- Work surface of a training table at which a robot picks up small parts. Students lean on it.
- Rests on a level frame of 30 mm tube with a clear opening of 379 x 589. The panelled frame is 442 x 652 outside.
- Datum: the top's own middle, x away from the robot. The frame's middle is at x = 6.
- Held down by four M6 x 12 weld studs under it, at x = -198.5 and 210.5 and y = ±230. They go through the upper wall of the frame's rails, and nuts inside the rails draw them down.
- A tray stands at (5, -50), held from below by four 3.5 mm screws at ±49.5 and ±69 from there.
- Its surface must be level with the robot's deck: 4 above the frame.
- Load: 300 N pressed on the middle, with no more than 1 mm of dip.
- Wiped daily; no coating that tools can scratch off.
- Needed: 100 a year.

Stiffness decides here, since the robot picks parts up at a taught height. A 4 mm plate over the 379 x 589 opening dips about 0.6 mm under 300 N. At 2 mm it would be several times as much. The 4 mm also brings the surface level with the deck.

Stainless 304, brushed, needs no paint. The plate is laser-cut in one go, and its edges are rounded off as it is brushed.

At 478 x 696 it covers the panels all round: by 22 at the sides, 24 toward the robot and 12 at the far end. The corners have a radius of 25, because people walk past them.

The only holes are four of 4.5 for the tray's screws, which leaves a millimetre to line the tray up. Everything else holds from below, so the surface stays easy to wipe. The four studs are parts of their own, which the program leaves out; they are welded on after cutting, by capacitor discharge, which leaves no mark on top.

CAD program (OpenSCAD, mm):

```openscad
// Table top.

$fn = 96;

CLEAR_4 = 4.5;
DECK_T = 4;
DECK_R = 25;
TABLE_Y = 52;
TOP_X = 689;
TOP_L = 478;
TOP_W = 696;
TRAY_AT = [694, 2];
TRAY_PITCH = [33, 69];
SIDES = [-1, 1];
eps = 0.01;

function four(length, width) =
    [for (i = SIDES, j = SIDES) [i * length / 2, j * width / 2]];

// Bores down through a plate that lies on z = 0.
module through(spots, d, t) {
    for (p = spots)
        translate([p[0], p[1], -eps])
            cylinder(d = d, h = t + 2 * eps);
}

module rounded_rectangle(length, width, r) {
    offset(r = r)
        square([length - 2 * r, width - 2 * r], center = true);
}

TRAY_SCREWS = four(3 * TRAY_PITCH[0], 2 * TRAY_PITCH[1]);

difference() {
    linear_extrude(height = DECK_T)
        rounded_rectangle(TOP_L, TOP_W, DECK_R);
    translate([TRAY_AT[0] - TOP_X, TRAY_AT[1] - TABLE_Y, 0])
        through(TRAY_SCREWS, CLEAR_4, DECK_T);
}
```
